This is the planet gear of a fast first stage, three per unit and 6,000 a year. It meshes with a sun of 20 teeth, shift +0.4, and an internal ring of 100, shift −0.4 on its tooth spaces, both module 0.4 and 20 degrees, at a centre distance of 12 mm. That fixes 40 teeth and a shift of −0.4 here.

From the carrier's rear face: a shim reaches to 0.2, a 4 × 10 × 3 ball bearing of class MC5, with 0.013 to 0.02 of radial play, sits from 0.9 to 3.9, the ring's teeth end at 4.2 and a fixed wall stands at 4.5. The carrier floats along its axis, 0.1 forward and 0.2 toward the wall. The bearing's inner ring is pressed on a 4 k5 pin that has a 5.4 mm collar in front of it.

At peak each mesh carries 83 N and the bearing 167 N. The gear turns at up to 2,250 rpm on its pin, in grease. Its teeth must run true to the bearing, and the bearing must not creep in the gear.

The load is light: 83 N on a 3.6 mm face of module 0.4 is 58 MPa before the tooth-form factor. Wear at speed matters more, so the gear is hobbed from 16MnCr5 and case-hardened. The bearing's seat is ground afterwards, true to the pitch circle, which removes the run-out that hardening leaves between teeth and bore. The teeth's own distortion stays, so samples of each batch are rolled with a master gear.

The seat is 9.99 mm, about 0.01 under the bearing. The load travels round the outer ring, and a loose ring would creep. A press of 0.01 takes about 0.007 of the bearing's play, and the pin's press of about 0.004 takes 0.003 more. Of the least play in class MC5, 0.013, that leaves 0.003. At the tight ends of both fits none is left, so each gear is turned by hand once it is on its pin, and one that binds gets another bearing. A lip at the front, 0.5 thick with an 8.8 mm opening, stops the bearing at its depth and clears the pin's collar. A grinding wheel can't reach into a sharp corner between seat and lip, and a fillet left there, if larger than the bearing's own chamfer of about 0.15, would hold the bearing off the lip. So a groove 0.4 wide and 10.2 across is turned in that corner before hardening. Behind it the seat still grips the bearing over 2.4 mm.

The gear runs from 0.4 to 4.0, so it keeps 0.2 mm to the shim and 0.5 to the wall, or 0.3 when the carrier has floated back. Between seat and tooth roots 2.3 mm of rim remains, or 2.2 at the groove. Tips are 16.48 mm across, and each tooth is thinned by 0.02 mm to leave play for grease.

CAD program (FreeCAD, mm):

```python
"""Input planet. z = 0 is its front face, 0.4 behind the carrier's rear face, and +z runs toward the fixed wall."""

import math
import FreeCAD as App
import Part
from FreeCAD import Vector

LEAD = 0.3
MODULE, PRESSURE_ANGLE, SHIFT = 0.4, 20, 0.4  # the shift is the sun's; this gear takes it with a minus sign
PLANET_TEETH = 40
BACKLASH = 0.02
TOOTH_CHAMFER = 0.15
PLANET_TIP_D = MODULE * (PLANET_TEETH + 2 - 2 * SHIFT)
N6 = 0.01  # a planet's bore is ground this much under its bearing
IN_PLANET_W, IN_LIP_D, IN_LIP_T = 3.6, 8.8, 0.5
IN_RELIEF_D, IN_RELIEF_W = 10.2, 0.4  # the groove between lip and seat, where the grinding wheel runs out
IN_BALL_OD = 10


def polar(r, angle):
    return Vector(r * math.cos(math.radians(angle)), r * math.sin(math.radians(angle)), 0)


def contour(origin, *steps):
    """A turned contour as (radius, z) from the piece's front face, the station origin.
    A step is (diameter, from station, to station, chamfer at its front, chamfer at its rear); a bore's chamfers are negative."""
    points = []
    for d, start, end, front, rear in steps:
        a, b = start - origin, end - origin
        points += [(d / 2 - front, a), (d / 2, a + abs(front))] if front else [(d / 2, a)]
        points += [(d / 2, b - abs(rear)), (d / 2 - rear, b)] if rear else [(d / 2, b)]
    return [(round(r, 4), round(z, 4)) for r, z in points]


def section(outside, inside):
    """The half section between two contours, ready to revolve."""
    points = inside + outside[::-1] + inside[:1]
    return Part.Face(Part.makePolygon([Vector(r, 0, z) for r, z in points]))


def tooth(teeth, shift, thinning, root_r, tip_r):
    """One involute flank from root to tip as (radius, half the tooth's angle)."""
    alpha = math.radians(PRESSURE_ANGLE)
    base_r = MODULE * teeth / 2 * math.cos(alpha)
    half = (MODULE * (math.pi / 2 + 2 * shift * math.tan(alpha)) - thinning) / (MODULE * teeth) + math.tan(alpha) - alpha
    start = max(root_r, base_r)
    radii = [root_r] * (root_r < base_r) + [start, start + 0.4 * (tip_r - start), tip_r]
    rolls = [math.acos(min(1, base_r / r)) for r in radii]
    return [(r, math.degrees(half - math.tan(a) + a)) for r, a in zip(radii, rolls)]


def gear_face(teeth, flank):
    """A spur gear's outline with a tooth on +x."""
    curves, step = [], 360 / teeth
    for k in range(teeth):
        rise = [polar(r, k * step - a) for r, a in flank]
        fall = [polar(r, k * step + a) for r, a in flank[::-1]]
        if len(flank) > 3:
            curves.append(Part.LineSegment(*rise[:2]))
        curves.append(Part.Arc(*rise[-3:]))
        curves.append(Part.Arc(rise[-1], polar(flank[-1][0], k * step), fall[0]))
        curves.append(Part.Arc(*fall[:3]))
        if len(flank) > 3:
            curves.append(Part.LineSegment(*fall[-2:]))
        curves.append(Part.Arc(fall[-1], polar(flank[0][0], (k + 0.5) * step), polar(flank[0][0], (k + 1) * step - flank[0][1])))
    return Part.Face(Part.Wire([c.toShape() for c in curves]))


PLANET_ROOT_R = MODULE * (PLANET_TEETH / 2 - SHIFT - 1.25)
IN_PLANET_FLANK = tooth(PLANET_TEETH, -SHIFT, BACKLASH, PLANET_ROOT_R, PLANET_TIP_D / 2 + 0.05)
IN_SEAT_D = IN_BALL_OD - N6
IN_PLANET_OUT = contour(0, (PLANET_TIP_D, 0, IN_PLANET_W, TOOTH_CHAMFER, TOOTH_CHAMFER))
IN_PLANET_IN = contour(0, (IN_LIP_D, 0, IN_LIP_T, 0, 0), (IN_RELIEF_D, IN_LIP_T, IN_LIP_T + IN_RELIEF_W, 0, 0), (IN_SEAT_D, IN_LIP_T + IN_RELIEF_W, IN_PLANET_W, 0, -LEAD))

blank = section(IN_PLANET_OUT, IN_PLANET_IN).revolve(Vector(0, 0, 0), Vector(0, 0, 1), 360)
blank.rotate(Vector(0, 0, 0), Vector(0, 0, 1), 180 / PLANET_TEETH)  # the seam falls in a tooth gap
gear = gear_face(PLANET_TEETH, IN_PLANET_FLANK).extrude(Vector(0, 0, IN_PLANET_W))

result = blank.common(gear)
Part.show(result)
```
